- Joins a press column to the 15 mm aluminium tooling plate of an inspection station.
- Column: steel tube 82.55 mm square, 5 mm wall, upright on the foot's centre and joined to it for good.
- Plate: four M10 threads on a 114 mm square about the same centre, and a 40 mm passage for hoses and leads at the centre.
- Load: the press pushes its arm upwards with up to 980 N, 408 mm to one side of the centre.
- The column must be movable by 3 mm each way on the plate until the press tools stand over the workpiece. After that it must hold the place, and find it again if taken off.
- Indoors; 12 a year.

S235 welds straight to the tube, so the foot is a milled block of it, 150 mm square and 20 mm thick, powder coated after welding.

Adjustment sets the screw holes. They are 16 mm for M10 screws, which gives 3 mm each way. Each has a 31 mm seat, 14 mm deep, so that a thick 25 mm washer can shift with the screw and bridge the large hole. The seats keep about 9 mm from the tube's corners, which leaves room for the weld.

The load pulls on two screws: 980 x (408 + 57) / 114 / 2 = 2.0 kN each, modest for M10.

Clamping alone would lose the setting. Two 8 mm dowel holes, 124 mm apart, are therefore reamed through foot and plate together once the column stands right. A 40 mm hole in the middle continues the passage.

The model, in build123d:

```python
"""Column foot."""

import math
from collections import namedtuple
from build123d import *

DOWN = (0, 0, -1)
STANDING = (Align.CENTER, Align.CENTER, Align.MIN)
CORNERS = [(-1, -1), (1, -1), (1, 1), (-1, 1)]
DRILL_POINT = 118
LEAD_IN = 0.5
BIG_DOWEL = (8, 24)
FOOT, FOOT_T, FOOT_BOLTS, FOOT_DOWELS_AT = 150, 20, 114, 62
FOOT_FLOAT, FOOT_WASHER = 3, (10.5, 25, 4)  # the column shifts this far each way to bring the press tools over the workpiece; DIN 7349
HOSE_WAY = 40
SMALL_CORNER = 1
Drilling = namedtuple("Drilling", "at way d depth blind thread length seat seat_depth fit", defaults=(False, 0, 0, 0, 0, False))


def fitted(d, at, way, depth, blind=False):
    """An H7 hole with a lead-in."""
    return Drilling(at, way, d, depth, blind, fit=True)


def facing(at, way, x_dir=None):
    return Plane(at, x_dir=x_dir, z_dir=way).location


FOOT_SCREW_HOLES = [Drilling((i * FOOT_BOLTS / 2, j * FOOT_BOLTS / 2, FOOT_T), DOWN, 10 + 2 * FOOT_FLOAT, FOOT_T,
                             seat=FOOT_WASHER[1] + 2 * FOOT_FLOAT, seat_depth=10 + FOOT_WASHER[2]) for i, j in CORNERS]
FOOT_HOLES = [*FOOT_SCREW_HOLES, Drilling((0, 0, FOOT_T), DOWN, HOSE_WAY, FOOT_T)]
FOOT_DOWELS = [(0, -FOOT_DOWELS_AT), (0, FOOT_DOWELS_AT)]
FOOT_DOWEL_HOLES = [fitted(BIG_DOWEL[0], (x, y, FOOT_T), DOWN, FOOT_T) for x, y in FOOT_DOWELS]


def round_bar(d, z0, z1, mode=Mode.ADD):
    with Locations((0, 0, z0)):
        Cylinder(d / 2, z1 - z0, align=STANDING, mode=mode)


def bore(d, z0, z1):
    round_bar(d, z0, z1, Mode.SUBTRACT)


def lead_in(d):
    Cone(d / 2 + LEAD_IN, d / 2, LEAD_IN, align=STANDING, mode=Mode.SUBTRACT)


def point_length(d):
    return d / 2 / math.tan(math.radians(DRILL_POINT / 2))


def drill(holes):
    for hole in holes:
        with Locations(facing(hole.at, hole.way)):
            bore(hole.d, 0, hole.depth)
            if hole.blind:
                with Locations((0, 0, hole.depth)):
                    Cone(hole.d / 2, 0, point_length(hole.d), align=STANDING, mode=Mode.SUBTRACT)
            if hole.thread:
                bore(hole.thread, 0, hole.length)
            if hole.seat:
                bore(hole.seat, 0, hole.seat_depth)
            if hole.fit:
                lead_in(hole.d)
            if hole.fit and not hole.blind:
                with Locations(facing((0, 0, hole.depth), DOWN)):
                    lead_in(hole.d)


with BuildPart() as foot:
    Box(FOOT, FOOT, FOOT_T, align=STANDING)
    chamfer(foot.edges().filter_by(Axis.Z), SMALL_CORNER)
    drill(FOOT_HOLES + FOOT_DOWEL_HOLES)

result = foot.part
```
